A sliding door on a delivery robot is guided by four of these, two on each side. Each is screwed to a 1.5 mm steel plate through 3.4 mm holes 26 mm apart, and runs in an anodised aluminium T-track. Measured from the plate's face, the track's lips lie between 1 and 3 mm and leave a mouth 8 mm wide; behind them it is 14 mm wide and ends at 9.5 mm. A hand may push the door with 100 N. The two sliders of a side stand 276 mm apart and a door reaches up to 89 mm beyond them, so a push at its corner can load one slider with 130 N. The door travels 300 mm each way, 73,000 times in four years, without grease that could soil goods. With two doors a robot, 24,000 are needed a year.

Acetal runs dry on anodised aluminium, and at 24,000 a year a moulding is cheap. The piece is a T: a neck 7.4 mm wide in the track's mouth and a head 13.4 mm wide behind the lips, so there is 0.3 mm of play to each side. In depth the head runs from 3.45 to 9.05 mm, 0.45 mm clear of lips and floor.

It is 36 mm long. A push of 130 N on the head's side spreads over about 30 × 4.8 mm, or 0.9 MPa. Acetal bears that easily, and it comes only when someone pushes, which keeps wear low. The 44 km of travel still have to be tested. Rounded corners and a chamfer lead it past joints and dirt.

A solid head would sink as it cools. Pockets from above and below leave walls of about 2 mm, with full material round the screws. These are 2.9 mm thread-forming screws in tapered pilots through the whole height, so no inserts are needed. The mould parts under the head, where the T is undercut.

The model, in FreeCAD:

```python
"""Door slider. A T-shoe: its neck stands on the steel plate's face at z = 0, and its head, with a lead-in at each end, runs in the track."""

import math
import FreeCAD as App
import Part
from FreeCAD import Vector

DRAFT = 1
EDGE_DRAFT = 0.5
SIDES = (1, -1)
PILOT = {2.9: 2.3, 3.5: 2.8}
RAIL_HALF = 9.75
TRACK_W, TRACK_MOUTH, TRACK_LIP, TRACK_WEB, SLIDER_PLAY, SLIDER_FLOAT = 14, 8, 2, 2.5, 0.3, 0.45
SLIDER_L = 36
SLIDER_SCREW = 13
BLADE_GAP = 1


def tan(degrees):
    return math.tan(math.radians(degrees))


def level(points, z):
    """The plan points, all at one height."""
    return [Vector(x, y, z) for x, y in points]


def holes(places, d, depth, draft=0):
    """Round holes from each point upward."""
    end = d / 2 - depth * tan(draft)
    return [Part.makeCone(d / 2, end, depth, p) if draft else Part.makeCylinder(d / 2, depth, p) for p in places]


def outline(w, h, r, z, notch=None):
    """A rounded rectangle, with a round-ended notch of that half width around each screw if given."""
    x, y = w / 2, h / 2
    k = r * (1 - math.sqrt(0.5))
    edges = []
    for s in SIDES:
        def line(a, b):
            edges.append(Part.LineSegment(*level([(s * p[0], s * p[1]) for p in (a, b)], z)).toShape())

        def arc(a, b, c):
            edges.append(Part.Arc(*level([(s * p[0], s * p[1]) for p in (a, b, c)], z)).toShape())

        line((r - x, -y), (x - r, -y))
        arc((x - r, -y), (x - k, k - y), (x, r - y))
        if notch:
            line((x, r - y), (x, -notch))
            line((x, -notch), (SLIDER_SCREW, -notch))
            arc((SLIDER_SCREW, -notch), (SLIDER_SCREW - notch, 0), (SLIDER_SCREW, notch))
            line((SLIDER_SCREW, notch), (x, notch))
            line((x, notch), (x, y - r))
        else:
            line((x, r - y), (x, y - r))
        arc((x, y - r), (x - k, y - k), (x - r, y))
    return Part.Wire(edges)


def slab(z, w, h, r, amount, taper, notch=None):
    """A rounded rectangle centred at a height and extruded up, or down if the amount is negative."""
    d = abs(amount) * tan(taper)
    start = outline(w, h, r, z, notch)
    end = outline(w - 2 * d, h - 2 * d, r - d, z + amount, notch + d if notch else None)
    return Part.makeLoft([start, end], True, True)


SLIDER_REACH = BLADE_GAP + RAIL_HALF - TRACK_WEB / 2 - SLIDER_FLOAT
SLIDER_NECK = BLADE_GAP + TRACK_LIP + SLIDER_FLOAT

neck, head = SLIDER_NECK, SLIDER_REACH - SLIDER_NECK
foot = slab(neck, SLIDER_L, TRACK_MOUTH - 2 * SLIDER_PLAY, 3, -neck, DRAFT)
shoe = slab(neck, SLIDER_L, TRACK_W - 2 * SLIDER_PLAY, 3, head, EDGE_DRAFT)
shoe = shoe.makeChamfer(0.8, [e for e in shoe.Edges if e.CenterOfMass.z > SLIDER_REACH - 0.01])
part = foot.fuse(shoe).removeSplitter()

screws = level([(s * SLIDER_SCREW, 0) for s in SIDES], 0)
part = part.cut(slab(SLIDER_REACH, SLIDER_L - 5, 9.4, 1, 2 - head, DRAFT, 5.8 / 2))
part = part.cut(slab(0, 2 * SLIDER_SCREW - 7, 3.4, 1, neck - 0.5, DRAFT))
for hole in holes(screws, PILOT[2.9], SLIDER_REACH, 0.6):
    part = part.cut(hole)

result = part
Part.show(result)
```
